Needed: 5,000 nuts a year that join a pipette's head to its handle. Tight, the nut fixes the head; eased a quarter turn by hand, it must let the head swivel without coming off. Heights are from the lower face of the head's flange.

- The head's neck is 14.5 mm across. Its flange is 16.7 mm across and 2.5 thick.
- The handle's end rests on the flange. It has an M18 × 1 external thread from 2.5 to 8.9, and is thicker above that.
- A collar round the neck lies below, with its top at −2.5.
- An ejector pusher slides past, 11 mm from the axis.
- Fingers tighten the nut with about 400 N mm.
- Ethanol wipes and steam at 121 °C.

The pusher sets the outside. At 21 mm diameter the nut clears it by 0.5 mm, and over the M18 thread that leaves a wall of about 1.5 mm. PEI is stiff enough for so thin a ring and keeps its clamping force through steam better than a softer plastic. The thread's core unscrews from the mould.

A lip 1.6 mm thick, with a 14.7 mm hole, reaches 1 mm under the flange all round. With 400 N mm on an 18 mm thread I expect about 400 / (0.2 × 18) = 110 N of clamping. Over the 49 mm² of lip that is 2.3 MPa.

The nut is 9.5 mm high, so 5.4 mm of thread is engaged when tight. A quarter turn loosens it by only 0.25 mm, and the head stays on.

Six flutes, 3 mm wide and 0.45 mm deep, give grip. They leave about 0.95 mm of wall over the thread, the thinnest place.

The part in FreeCAD (millimetres):

```python
"""Coupling nut. Clamps the neck's flange on the handle's end; eased, it lets the head swivel.

Heights here are from the nut's own lower face, which lies 1.6 mm below the flange's when tight.
"""

import math

import FreeCAD as App
import Part
from FreeCAD import Vector

DRAFT = 0.6
PLAY = 0.2  # running fits of mouldings
COUPLING_D = 18
COUPLING_OD = 21
COUPLING_H = 9.5
COUPLING_FLUTES = 6
LIP_T = 1.6
NECK_D = 14.5


def plate(x0, x1, y0, y1, z):
    """A rectangle at height z."""
    return Part.makePolygon([
        Vector(x0, y0, z),
        Vector(x1, y0, z),
        Vector(x1, y1, z),
        Vector(x0, y1, z),
        Vector(x0, y0, z),
    ])


def prism(x0, x1, y0, y1, z0, z1, taper=DRAFT):
    """The rectangle at z0, which narrows toward z1 by its taper."""
    inset = abs(z1 - z0) * math.tan(math.radians(taper))
    return Part.makeLoft([
        plate(x0, x1, y0, y1, z0),
        plate(x0 + inset, x1 - inset, y0 + inset, y1 - inset, z1),
    ], True, True)


axis = Vector(0, 0, 1)

foot_r = COUPLING_OD / 2 - COUPLING_H * math.tan(math.radians(DRAFT))
nut = Part.makeCone(foot_r, COUPLING_OD / 2, COUPLING_H)
nut = nut.rotated(Vector(), axis, 90)  # the seam falls in a flute

flute = prism(-0.55, 1, -1.5, 1.5, 0, COUPLING_H).translated(Vector(COUPLING_OD / 2, 0, 0))
for i in range(COUPLING_FLUTES):
    nut = nut.cut(flute.rotated(Vector(), axis, 90 + i * 360 / COUPLING_FLUTES))

nut = nut.cut(Part.makeCylinder(COUPLING_D / 2, COUPLING_H, Vector(0, 0, LIP_T)))  # M18 x 1
nut = nut.cut(Part.makeCylinder((NECK_D + PLAY) / 2, COUPLING_H + 2, Vector(0, 0, -1)))

result = nut
Part.show(result)
```
